- Turns a robot wrist's drive through a right angle: 38 N m at peak, 2,000 rpm, in grease.
- Datum: the point where its axis crosses the mating gear's; distances run back from there.
- Mating gear: straight mitre, 25 teeth, module 3, face 13 mm.
- Two ball bearings, 50 mm bore, at 95–115 and 150–170 mm, with a spacer between. A nut M50 x 1.5 at 170–181 mm clamps them. A shim of about 0.5 mm before the first sets the mesh.
- Input: a sleeve of 45 mm bore at 184–230 mm, keyed 10 x 8 x 18 at 207 mm.
- A second shaft runs through the middle: bearings 42 mm outside at 34–46 and 60–72 mm, a 35 mm coupling to 119 mm, then a 20 mm bar. On its front end is a mitre gear with the same datum and 38 N m of its own at peak: 16 teeth, module 3, face 9 mm. It is 52 mm across at 22 mm, and its back tapers at 45° to 36 mm across at 30 mm.
- 600 a year.

Everything lies on one axis, so gear and shaft are one hollow turned piece. That saves a joint where there is no room for one. Case-hardening steel gives hard teeth on a tough body. The 25 teeth are milled straight and lapped with their mate after hardening, and the journals are ground.

Outside, a 58 mm collar ends at 94.5 mm and takes the shim and first bearing. The 50 mm journal runs on under both bearings into the nut's thread, and a 45 mm end carries the keyseat.

The bore steps down as the inner shaft allows: 45 mm at the mouth, behind its gear, 42 mm for its bearings, 37 mm round the coupling, then 24 mm round the bar. The narrow last step leaves 5.5 mm under the keyseat. At the teeth's middle radius of 33 mm the peak torque makes 1.15 kN. That acts 72 mm ahead of the first bearing, which therefore carries about 2.7 kN from it, with the second 55 mm behind it. The inner shaft's gear loads the same bearings through the bore: 38 N m at its middle radius of 21 mm makes 1.8 kN, 84 mm ahead, and puts another 4.6 kN on the first. When both peaks pull the same way, that bearing carries about 7.3 kN, under a third of the 23 kN that a 6210 bears at rest.

The bore's mouth has a chamfer of 4 mm at 45°. With a plain one of 0.4 mm, the gaps between the teeth would run out at the front only 0.3 mm from the mouth, and that edge would harden right through and could chip into the grease. The large chamfer leaves 3 mm of metal there, and the teeth keep their 13 mm of face.

The part in FreeCAD (millimetres):

```python
"""Pitch pinion."""

import math
import FreeCAD as App
import Part
from FreeCAD import Vector

SHIM = 0.5  # picked at assembly to set the mitre gears' backlash


def polar(r, angle):
    return r * math.cos(math.radians(angle)), r * math.sin(math.radians(angle))


NECK_BEARING, NECK_BEARING_SEAT, NECK_SPACER = (50, 90, 20), 95, 35  # 6210
BEVEL_BEARING, BEVEL_BEARING_SEAT, BEVEL_SPACER = (20, 42, 12), 34, 14  # 6004
BEVEL_MODULE = 3
LARGE_BEVEL = (25, 13)
BACKLASH = 0.04  # of the module, off each gear: 0.24 in this mesh, at the teeth's outer ends
LARGE_KEY = (10, 8, 18, 5)
BEVEL_HUB = BEVEL_BEARING_SEAT + 2 * BEVEL_BEARING[2] + BEVEL_SPACER
LOCKNUT = 11
SOCKET_KEY = 207
TUBE_START = 230
COUPLING_LENGTH = 47

X = Vector(1, 0, 0)
Z = Vector(0, 0, 1)
EDGE = 0.4


def keyseat(key, shaft_d, z):
    """The large key, used here, has round ends and fills its seat."""
    width, _, length, depth = key
    r, half = width / 2, (length - width) / 2
    floor = shaft_d / 2 - depth
    a, b = Vector(floor, -r, z - half), Vector(floor, -r, z + half)
    c, d = Vector(floor, r, z + half), Vector(floor, r, z - half)
    outline = Part.Wire([
        Part.LineSegment(a, b).toShape(),
        Part.Arc(b, Vector(floor, 0, z + length / 2), c).toShape(),
        Part.LineSegment(c, d).toShape(),
        Part.Arc(d, Vector(floor, 0, z - length / 2), a).toShape(),
    ])
    return Part.Face(outline).extrude(X * depth)


def flank(module, teeth, count=6):
    """An involute tooth's flank from root to tip: (radius, degrees from the tooth's middle)."""
    pitch, pressure = module * teeth / 2, math.radians(20)
    base, root, tip = pitch * math.cos(pressure), pitch - 1.25 * module, pitch + module
    at_base = (math.pi / 2 - BACKLASH) * module / (2 * pitch) + math.tan(pressure) - pressure
    first, last = (math.sqrt(max((r / base) ** 2 - 1, 0)) for r in (root, tip))
    rolls = [math.sqrt(first**2 + (last**2 - first**2) * k / (count - 1)) for k in range(count)]
    return [(root, math.degrees(at_base))] * (root < base) + [(base * math.hypot(1, t), math.degrees(at_base - t + math.atan(t))) for t in rolls]


def gap_flank(module, teeth, count=6):
    """The same as (x, y) beside a gap that lies on +x."""
    return [polar(r, 180 / teeth - angle) for r, angle in flank(module, teeth, count)]


def gap_side(points):
    """A straight line at either end, and the involute between them."""
    involute = Part.BSplineCurve()
    involute.interpolate(points[1:-1])
    return [
        Part.LineSegment(points[0], points[1]).toShape(),
        involute.toShape(),
        Part.LineSegment(points[-2], points[-1]).toShape(),
    ]


def tooth_gap(teeth, size):
    """The outline of a mitre gear's tooth gap on its back cone, scaled by size about the apex."""
    upper = gap_flank(BEVEL_MODULE, teeth * math.sqrt(2))
    x, y = upper[-1]
    upper.append((x + BEVEL_MODULE / 2, y))
    upper = [back_cone(teeth, *point) * size for point in upper]
    lower = [Vector(p.x, -p.y, p.z) for p in reversed(upper)]
    return Part.Wire([
        *gap_side(upper),
        Part.LineSegment(upper[-1], lower[0]).toShape(),
        *gap_side(lower),
        Part.LineSegment(lower[-1], upper[0]).toShape(),
    ])


def bevel_blank(teeth, face):
    """(r, z) of a mitre gear's toe, tip and back, from its apex."""
    pitch, slant = BEVEL_MODULE * teeth / 2, BEVEL_MODULE / math.sqrt(2)
    toe = 1 - face / (pitch * math.sqrt(2))
    return [((pitch + slant) * toe, (pitch - slant) * toe), (pitch + slant, pitch - slant), (pitch - 6, pitch + 6)]


def back_cone(teeth, x, y):
    """A point of the plane in which a mitre gear's teeth are those of a spur gear with root-two times as many."""
    return Vector(x / math.sqrt(2), y, BEVEL_MODULE * teeth - x / math.sqrt(2))


NECK_END = NECK_BEARING_SEAT + 2 * NECK_BEARING[2] + NECK_SPACER
LARGE_HEAD = bevel_blank(*LARGE_BEVEL)

toe = LARGE_HEAD[0][1]
collar_end = NECK_BEARING_SEAT - SHIM
thread_end = NECK_END + LOCKNUT + 1
coupling_end = BEVEL_HUB + COUPLING_LENGTH + 1
end = TUBE_START - 2
collar, neck, tube = 58 / 2, 50 / 2, 44.97 / 2
entry, seat, coupling, bore = 45 / 2, BEVEL_BEARING[1] / 2, 37 / 2, 24 / 2
mouth = 4  # leaves 3 of metal between the bore and the tooth gaps; EDGE would leave 0.3

outer = [
    *LARGE_HEAD,
    (collar, LARGE_HEAD[-1][1]),
    (collar, collar_end - EDGE),
    (collar - EDGE, collar_end),
    (neck, collar_end),
    (neck, thread_end - EDGE),
    (neck - EDGE, thread_end),
    (tube, thread_end),
    (tube, end - EDGE),
    (tube - EDGE, end),
]
# the bore clears the back of the inner shaft's mitre gear by 3.1, or 4.4 along the axis
inner = [
    (entry + mouth, toe),
    (entry, toe + mouth),
    (entry, 31),
    (seat + EDGE, 31),
    (seat, 31 + EDGE),
    (seat, BEVEL_HUB),
    (coupling + EDGE, BEVEL_HUB),
    (coupling, BEVEL_HUB + EDGE),
    (coupling, coupling_end),
    (bore + EDGE, coupling_end),
    (bore, coupling_end + EDGE),
    (bore, end - EDGE),
    (bore + EDGE, end),
]

profile = [Vector(r, 0, z) for r, z in outer + inner[::-1]]
blank = Part.Face(Part.makePolygon(profile + profile[:1])).revolve(Vector(0, 0, 0), Z, 360)

bevel = LARGE_BEVEL[0]
gap = Part.makeLoft([tooth_gap(bevel, size) for size in (0.5, 1.1)], True, True)
gaps = [gap.rotated(Vector(0, 0, 0), Z, 360 * k / bevel) for k in range(bevel)]

result = blank.cut(gaps).cut(keyseat(LARGE_KEY, 45, SOCKET_KEY))
Part.show(result)
```
